- The outer one of two toothed discs that together drive a pinned plastic track.
- The track's pins are 9.5 mm apart, each inside a round knuckle of 3.8 mm. The teeth enter windows 3 mm wide, measured along the axle, and push on the knuckles.
- One turn should move the track about 160 mm.
- Datum: the axle. An M5 screw on it clamps the disc to the end of a 10 mm coupling.
- Three M3 screws, at 13 mm radius and 120° apart, join it to spacers that carry the other disc. The teeth of both discs must line up.
- Peak track pull is 46 N, which may fall on one tooth.
- Dust and floor grit, no water. 3,000 a year.

Seventeen teeth give 17 x 9.5 = 161.5 mm a turn and put the pins on a radius of 25.85 mm. The root radius of 23.8 mm then clears the knuckles by 0.15 mm. The teeth taper to 3.2 mm at 27.3 mm radius, with rounded corners, so that they find their windows.

A flat disc with this outline suits laser cutting. Stainless 304 stands the grit without a coating that would wear off. At 1.5 mm the disc has 0.75 mm of room on each side in the window. Strength does not decide the thickness: 46 N acting 2 mm above a root 6 mm wide gives 92 / (1.5 x 6² / 6), about 10 MPa.

Three windows between the screw holes take out weight. A 2 mm hole, in line with one tooth, takes a pin that lines up both discs. Tumbling removes the burrs.

The part in FreeCAD (millimetres):

```python
"""Outer sprocket."""

import FreeCAD as App
import Part
from FreeCAD import Vector
import math

M3_HOLE = 3.2
M5_HOLE = 5.3
TEETH, SPROCKET_ROOT, SPROCKET_TIP = 17, 23.8, 27.3
TOOTH_BASE, TOOTH_TOP = 6.4, 3.2
STANDOFF_R = 13
RIM_R = 19.5
SPOKE_FLAT = 10
SHEET = 1.5
Z = Vector(0, 0, 1)
ORIGIN = Vector(0, 0, 0)


def upright_edges(shape, x):
    """The edges along Z at the given x."""
    return [
        e for e in shape.Edges
        if e.BoundBox.ZLength > SHEET / 2 and abs(e.CenterOfMass.x - x) < 0.01
    ]


half = math.sqrt(RIM_R**2 - SPOKE_FLAT**2)
low, high = Vector(SPOKE_FLAT, -half, 0), Vector(SPOKE_FLAT, half, 0)
rim = Part.Arc(low, Vector(RIM_R, 0, 0), high).toShape()
flat = Part.LineSegment(high, low).toShape()
window = Part.Face(Part.Wire([rim, flat])).extrude(Z * SHEET)
window = window.makeFillet(2, upright_edges(window, SPOKE_FLAT))

corners = [
    Vector(SPROCKET_ROOT - 0.4, -TOOTH_BASE / 2, 0),
    Vector(SPROCKET_TIP, -TOOTH_TOP / 2, 0),
    Vector(SPROCKET_TIP, TOOTH_TOP / 2, 0),
    Vector(SPROCKET_ROOT - 0.4, TOOTH_BASE / 2, 0),
]
tooth = Part.Face(Part.makePolygon(corners + corners[:1])).extrude(Z * SHEET)
tooth = tooth.makeFillet(0.8, upright_edges(tooth, SPROCKET_TIP))

disc = Part.makeCylinder(SPROCKET_ROOT, SHEET)
disc = disc.multiFuse([tooth.rotated(ORIGIN, Z, i * 360 / TEETH) for i in range(TEETH)])
disc = disc.removeSplitter()

standoff_hole = Part.makeCylinder(M3_HOLE / 2, SHEET, Vector(STANDOFF_R, 0, 0))
for i in range(3):
    disc = disc.cut(window.rotated(ORIGIN, Z, 60 + i * 120))
    disc = disc.cut(standoff_hole.rotated(ORIGIN, Z, i * 120))
disc = disc.cut(Part.makeCylinder(1, SHEET, Vector(RIM_R, 0, 0)))  # lines up the teeth of the two discs
disc = disc.cut(Part.makeCylinder(M5_HOLE / 2, SHEET))

result = disc
Part.show(result)
```
